The lower half of a hollow, egg-shaped float hinges on the rim of a pool cleaner's deflector ring and helps to roll the machine off its back. The hinge is a 3 mm pin, 18 mm long, in two lugs 4.2 mm apart inside and 11.2 mm over their outsides; seen from the pin, the ring's rim lies 10 mm outboard and 2.5 mm below, and a stop face leans 2° inboard, from 4.4 mm inboard and 4.35 mm above to 4.5 mm inboard and 7.85 mm above, and between these stops the float's axis must swing from 40° to 70° above the ring's plane. A cap 51 mm across closes the top and must stay watertight at 3 m depth; the closed float should lift with about 1 N and take knocks from the side. Yearly need: 20,000.

About 1 N of lift asks for some 125 cm³, so the full egg is 51 mm across and 92 mm long with a 2 mm wall. This cup is its lower half. Polypropylene is lighter than water and welds to itself.

A tongue, about 3.5 mm thick, enters between the lugs. Its heel lands on the rim at 40°, and its spur meets the stop face 30° later. The tongue is thin, so a cheek outside each lug takes the side knocks. The three eyes are 3.5 mm in bore, which turns freely on the pin.

The upper edge is a cone at 15° to the axis, standing 3.2 mm above the shoulder. The cap is spun on it until both faces melt. It then sinks 0.8 mm, which melts 0.8 × sin 15° = 0.2 mm of the faces and closes the seam.

The mould parts at the seam, and one side pin forms all three eyes.

The model, in build123d:

```python
"""Float cup. The origin is the middle of the whole egg, and z runs along its axis toward the cap. The pin lies along y at x = -8, z = -57; the ring's rim is on the +x side of it."""

import math
from build123d import *

DRAFT = 1.0
CORE_DRAFT = 0.6
DISC_R = 225
RIM = ((145.2, 31.5), (147.5, 31.5), (153, 37.8), (152.7, 39), (151.4, 39.4), (151.2, 41), (149, 41), (145.2, 33.5))  # radius, height
FLOAT_PIVOT = (139, 43.5)
FLOAT_ANGLE = 40
PIN_D = 3
PIN_LENGTH = 18
PIN_PLAY = 0.5
EYE_R, TONGUE_T, TONGUE_PLAY, TONGUE_LEAN = 4.2, 3.6, 0.3, 5
LUG_HALF, CHEEK_TOP = 5.6, -32
SPUR = 9
SPUR_LEAN = 22
FLOAT_R, FLOAT_HALF, FLOAT_EYE = 25.5, 46, (-8, -57)
FLOAT_WALL = 2
WELD_TAPER, WELD_LAP, WELD_LAND, WELD_TRAVEL = 15, 2.4, 0.7, 0.8  # tapered joint of the spin weld


def tan(degrees):
    return math.tan(math.radians(degrees))


def sin(degrees):
    return math.sin(math.radians(degrees))


def cos(degrees):
    return math.cos(math.radians(degrees))


def polar(point, length, angle):
    return point[0] + length * cos(angle), point[1] + length * sin(angle)


def meet(p, a, q, b):
    """Where the line through p with heading a crosses that through q with heading b."""
    return polar(p, ((q[0] - p[0]) * sin(b) - (q[1] - p[1]) * cos(b)) / sin(b - a), a)


def space(point, y=0.0):
    return Vector(point[0], y, point[1])


def outline(points, plane=Plane.XZ):
    """A polygon; a third number rounds that corner."""
    with BuildSketch(plane) as sketch:
        Polygon(*[p[:2] for p in points], align=None)
        for p in points:
            if len(p) > 2:
                fillet(sketch.vertices().sort_by_distance((p[0], p[1], 0))[0], p[2])
    return sketch.sketch


def turned(*points):
    """The solid that a half section of (radius, height) sweeps about z."""
    with BuildPart() as part:
        revolve(outline(points), Axis.Z)
    return part.part


def bar(rows):
    """A long bar along x whose half width is given at some heights: rows of (z, half width)."""
    with BuildPart() as part:
        extrude(outline([(y, z) for z, y in both_sides(rows)], Plane.YZ), 2 * DISC_R, both=True)
    return part.part


def oblong(x0, x1, y0, y1):
    return [(x0, y0), (x1, y0), (x1, y1), (x0, y1)]


def both_sides(points):
    """The closed outline of which points give the +y half."""
    return [*points, *[(p[0], -p[1], *p[2:]) for p in reversed(points)]]


FLOAT_ON_RING = Pos(space(FLOAT_PIVOT)) * Rot(0, 90 - FLOAT_ANGLE, 0) * Pos(-space(FLOAT_EYE))


def egg_half(inset, way):
    """Half of the float's ovoid, above (1) or below (-1) its seam."""
    with BuildPart() as part:
        with BuildSketch(Plane.XZ):
            Ellipse(FLOAT_R - inset, FLOAT_HALF - inset)
            Polygon(*oblong(0, FLOAT_R, *sorted((0, way * FLOAT_HALF))), align=None, mode=Mode.INTERSECT)
        revolve(axis=Axis.Z)
    return part.part


def weld_cone(z):
    """A point of the taper on which the float's cap is spun until both faces melt."""
    return FLOAT_R - WELD_LAND - z * tan(WELD_TAPER), z


heel = (FLOAT_ON_RING.inverse() * Pos(space(RIM[-2]))).position
back = polar(FLOAT_EYE, EYE_R, 180 + TONGUE_LEAN)
top, low = 8 - FLOAT_HALF, FLOAT_EYE[1] - EYE_R
# the tongue's eye turns clear of the ring's stop face, which only the spur meets
nape, chin, front = (polar(FLOAT_EYE, EYE_R - TONGUE_PLAY, angle) for angle in (180 + SPUR_LEAN, -110, -55))
knee, spur = (polar(polar(FLOAT_EYE, EYE_R, 180 + SPUR_LEAN), run, 90 + SPUR_LEAN) for run in (SPUR / 2, SPUR))
# a cheek outside each lug takes the knocks from the side
with BuildPart() as cheek:
    with BuildSketch(Plane.XZ):
        with BuildLine():
            toe = polar(FLOAT_EYE, EYE_R, -17)
            ThreePointArc(back, polar(FLOAT_EYE, EYE_R, -90), toe)
            Polyline(toe, meet(toe, 73, (0, CHEEK_TOP), 0), meet(back, 90 + TONGUE_LEAN, (0, CHEEK_TOP), 0), back)
        make_face()
    extrude(amount=PIN_LENGTH, both=True)
    inner, outer, lean = LUG_HALF + 1.5 * TONGUE_PLAY, PIN_LENGTH / 2, (CHEEK_TOP - low) * tan(CORE_DRAFT)
    extrude(outline([(inner, low), (outer, low), (outer + lean, CHEEK_TOP), (inner - lean, CHEEK_TOP)], Plane.YZ), FLOAT_R, both=True, mode=Mode.INTERSECT)
with BuildPart() as cup:
    # the tongue's heel rests on the ring's rim, and its spur meets the stop face
    with BuildSketch(Plane.XZ):
        with BuildLine():
            ThreePointArc(nape, chin, front)
            Polyline(front, (heel.X - 0.03, heel.Z), (heel.X + 1.5, top), meet(spur, 90 + DRAFT, (0, top + 3), 0), spur, knee, nape)
        make_face()
    extrude(amount=TONGUE_T, both=True)
    add(bar([(low, TONGUE_T / 2 - 0.05), (0, TONGUE_T / 2 - 0.05 - low * tan(CORE_DRAFT))]), mode=Mode.INTERSECT)
    add([cheek.part, mirror(cheek.part, Plane.XZ, mode=Mode.PRIVATE)])
    with Locations(Pos(space(FLOAT_EYE)) * Rot(90, 0, 0)):
        Cylinder((PIN_D + PIN_PLAY) / 2, 2 * PIN_LENGTH, mode=Mode.SUBTRACT)
    add(egg_half(0, -1))
    add(egg_half(FLOAT_WALL, -1), mode=Mode.SUBTRACT)
    split(bisect_by=Plane.XY.offset(-WELD_TRAVEL), keep=Keep.BOTTOM)
    inside = FLOAT_R - FLOAT_WALL
    add(turned((inside, -WELD_TRAVEL), (inside + 0.05, WELD_LAP), weld_cone(WELD_LAP), weld_cone(-WELD_TRAVEL)))

result = cup.part
```
